A cap closes the back of a robot arm's largest joints over their circuit boards. People work beside the arm and see it.

Heights are in mm along the joint's axis, from the housing's front end.

- The housing ends in a rim tilted by 27°, which crosses the axis at 149. Its outside radius is about 78 at the low side, at 180°, and 70 at the high side, at 0°; its wall is 5 thick.
- A foam gasket, 3 thick, lies on the rim and must be squeezed to 2 for IP54.
- A plate on three posts ends at 184.7. The posts have M3 threads, 28 from the axis, at 60°, 180° and 300°.
- Leads up to 3 thick cross over the plate.
- A stick-on disc, 66 across and 0.8 thick, will hide the fixings.
- Sideways knocks must not load the posts.
- 200 a year, for several years.

The cap is a visible, curved shell needed 200 times a year for years, so one mould pays, and the white PC-ABS needs no paint. The wall is 2.5 mm. Its radius shrinks steadily from rim to top, so the curve itself gives the draft.

Three wells reach down towards the plate at 184.7 mm and end 0.2 mm above it. In each, the screw tightens a 7 mm washer onto a steel spacer, 5 mm across and 2.5 mm long, which stands on the plate. Tightening the screws therefore stops at a fixed height. The gasket holds the cap up against the washers, and keeps its 2 mm. The top is at 195 mm, which leaves nearly 7 mm over the plate for the leads.

Six thin ribs reach up to 6 mm past the housing's rim and take a knock, because the wells are free to slide. Wells clamped to the plate would pass it to the posts by friction, and 3.4 mm holes would stop the cap at the screws after 0.2 mm. The holes are therefore 6 mm wide, which leaves 0.5 mm round the spacers, and the ribs stop the cap within 0.3 mm (0.2 mm / cos 45°). Without the pair at 160° and 200°, a knock towards 180° would reach the spacers first, as the next ribs touch only after 0.6 mm (0.2 mm / cos 70°). This pair also bears the tilted gasket's sideways push.

The ribs' play is 0.2 mm, since a cap that warms by 40 K grows 0.15 mm more than the aluminium housing (0.00005 x 73 mm x 40). A cast wall isn't true enough for that. The housing's designer is asked for a pad at each rib, cast proud of the wall and milled from the rim 7 mm down: 65.62 mm from the axis at 20° and 340°, 71.12 mm at 110° and 250°, and 72.69 mm at 160° and 200°. The mould's ribs are cut to suit after the first shots.

Each rib is 6 mm deep and holds 75 N or more (55 MPa x 9 mm³ / 6.6 mm); at 3 mm deep it could yield at under 20 N. A harder knock bends the ribs and can reach the posts. Below that, friction from the gasket's push still reaches them, about 20 N in all (0.2 x 0.05 MPa x 2000 mm²). A knock towards 180° also tips the cap, as it can strike 75 mm above the pair that stops it. One of 50 N then pulls and presses along the posts with up to 90 N (50 N x 75 mm / 42 mm), which is 18 MPa in an M3 thread of 5 mm². The wells can then just touch the spacers, as the 0.2 mm under them lets the cap lean by 0.3 mm there (0.2 mm x 73 / 50), on top of the ribs' 0.2 mm. With their draft the ribs thicken to as much as 3.2 mm at the top, so the mould's outside gets a fine texture against sink marks.

A recess 66.6 mm wide and 1 mm deep takes the disc, which covers the screws and the hole where the sprue is drilled out.

The part in CadQuery (millimetres):

```python
"""Large cap."""

import math
import cadquery as cq


class Sizes:
    """A named set of sizes. It keeps those that this part needs."""

    def __init__(self, name, r, belly, crown, edge, length, h, lip, slant, wall, case_z, brake_h):
        self.name = name
        self.r, self.belly, self.crown, self.edge, self.length, self.h = r, belly, crown, edge, length, h
        self.lip, self.slant, self.wall = lip, slant, wall
        self.case_z, self.brake_h = case_z, brake_h


def sin(degrees):
    return math.sin(math.radians(degrees))


def cos(degrees):
    return math.cos(math.radians(degrees))


def tan(degrees):
    return math.tan(math.radians(degrees))


def polar(r, count, start=0):
    return [(r * cos(start + 360 * k / count), r * sin(start + 360 * k / count)) for k in range(count)]


GASKET_GAP = 2
CAP_DISC = 66
CAP_RECESS = 1
SPRUE_HOLE = 4
LARGE = Sizes(name="Large", r=76, belly=79, crown=69, edge=10, length=195, h=90, lip=149, slant=27,
              wall=5, case_z=121, brake_h=19)
POST_R = 28
STANDOFF = 10
PCB = 1.6
PAD_T = 0.5
CABLE_PLATE_T = 2
CAP_WALL = 2.5
WELL_R, WELL_BORE, WELL_HOLE, WELL_LIFT = 5.6, 8, 6, 0.2  # a well's radius, its bore round a 7 mm washer, its hole round a 5 mm spacer, and its height over the cable plate
POSTS = polar(POST_R, 3, 60)
TIER = STANDOFF + PCB
COVER_ROOM = 13
COVER_FLOOR = 6
CAP_RIBS, RIB_T, RIB_W, RIB_DROP, RIB_GAP = (20, 110, 160, 200, 250, 340), 1.5, 6, 6, 0.5  # the ribs' angles, thickness, depth, reach past the housing's rim, and gap to its cast wall, where milled pads leave a play of 0.2
LARGE.brake_z = LARGE.case_z + LARGE.brake_h
LARGE.cover_z = LARGE.brake_z + COVER_ROOM + COVER_FLOOR
LARGE.power_z = LARGE.cover_z + PAD_T
LARGE.well_z = LARGE.power_z + 2 * TIER + CABLE_PLATE_T  # the spacers in the cap's wells stand on the cable plate


def cap_seam(s):
    return cq.Plane(origin=(0, 0, s.lip), xDir=(cos(s.slant), 0, sin(s.slant)), normal=(-sin(s.slant), 0, cos(s.slant)))


def radius_at(s, z):
    stations = (0, s.h, s.length)
    return sum(r * math.prod((z - b) / (a - b) for b in stations if b != a) for a, r in zip(stations, (s.r, s.belly, s.crown)))


def arc_centre(foot, belly, crown, h, top):
    """The centre (r, z) of the arc through (foot, 0), (belly, h) and (crown, top)."""
    m, n = belly**2 + h**2 - foot**2, crown**2 + top**2 - foot**2
    d = 2 * ((belly - foot) * top - (crown - foot) * h)
    return (m * top - n * h) / d, ((belly - foot) * n - (crown - foot) * m) / d


def barrel(s, wall=0):
    """Housing and cap as one bellied body, or the room inside a wall."""
    foot, belly, crown, top, edge = s.r - wall, s.belly - wall, s.crown - wall, s.length - wall, s.edge - wall
    x, z = arc_centre(foot, belly, crown, s.h, top)
    side_r = math.hypot(foot - x, z)
    # the rounded edge's centre, and where it meets the side
    edge_z = top - edge
    edge_x = x + math.sqrt((side_r - edge) ** 2 - (edge_z - z) ** 2)
    f = side_r / (side_r - edge)
    return (
        cq.Workplane("XZ")
        .moveTo(foot, 0)
        .threePointArc((belly, s.h), (x + (edge_x - x) * f, z + (edge_z - z) * f))
        .tangentArcPoint((edge_x, top), relative=False)
        .lineTo(0, top)
        .lineTo(0, 0)
        .close()
        .revolve(360, (0, 0, 0), (0, 1, 0))
    )


def tapered_posts(r, z, height):
    """Round posts that widen upwards by 1 degree."""
    post = cq.Solid.makeCone(r, r + height * tan(1), height)
    return cq.Workplane("XY", origin=(0, 0, z)).pushPoints(POSTS).eachpoint(lambda loc: post.moved(loc), True)


def cap_room(s):
    """The hollow of a cap, round its three screw wells."""
    r, ceiling = CAP_DISC / 2 + 2, s.length - CAP_WALL - CAP_RECESS
    roof = (
        cq.Workplane("XZ")
        .polyline([(0, ceiling), (r, ceiling), (r + 2, ceiling + CAP_RECESS), (r + 2, s.length), (0, s.length)])
        .close()
        .revolve(360, (0, 0, 0), (0, 1, 0))
    )
    return (
        barrel(s, CAP_WALL)
        .cut(roof)
        .cut(tapered_posts(WELL_R, s.well_z + WELL_LIFT, s.length - s.well_z))
        .edges("%CIRCLE")
        .filter(lambda e: e.radius() < 10 and abs(e.Center().z - ceiling) < 0.01)
        .fillet(0.8)
    )


def cap_ribs(s):
    """Ribs that reach down past the gasket and bear on pads inside the housing's wall, so that a knock on the cap doesn't go into its posts."""
    ribs = cq.Workplane("XY")
    for angle in CAP_RIBS:
        rim = s.lip + (s.r - s.wall) * cos(angle) * tan(s.slant)
        r = radius_at(s, rim) - s.wall - RIB_GAP
        for z, outer, t in ((rim - RIB_DROP, r, RIB_T), (rim + 2 * GASKET_GAP, s.belly, RIB_T - 0.3)):
            x, width, height = (r - RIB_W + outer) / 2 + (RIB_T - t), outer - r + RIB_W, s.length - z
            growth = 2 * height * tan(0.6)
            ribs = ribs.union(
                cq.Workplane("XY", origin=(x, 0, z))
                .rect(width, t)
                .workplane(offset=height)
                .rect(width + growth, t + growth)
                .loft(ruled=True)
                .rotate((0, 0, 0), (0, 0, 1), angle)
            )
    return ribs.intersect(barrel(s, CAP_WALL / 2))


def make_cap(s):
    above_seam = (
        cq.Workplane(cap_seam(s))
        .workplane(offset=GASKET_GAP)
        .rect(2 * s.length, 2 * s.length)
        .extrude(s.length)
    )
    return (
        barrel(s)
        .cut(cap_room(s))
        .intersect(above_seam)
        .union(cap_ribs(s))
        .cut(tapered_posts(WELL_BORE / 2, s.well_z + CAP_WALL, s.length - s.well_z))
        .copyWorkplane(cq.Workplane("XY", origin=(0, 0, s.length)))
        .pushPoints(POSTS)
        .hole(WELL_HOLE)  # the cap slides round the spacers until its ribs touch
        .pushPoints([(0, 0)])
        .hole(CAP_DISC + 0.6, CAP_RECESS)
        .pushPoints([(0, 0)])
        .hole(SPRUE_HOLE)  # the sprue is drilled out, under the disc
    )


result = make_cap(LARGE)
```
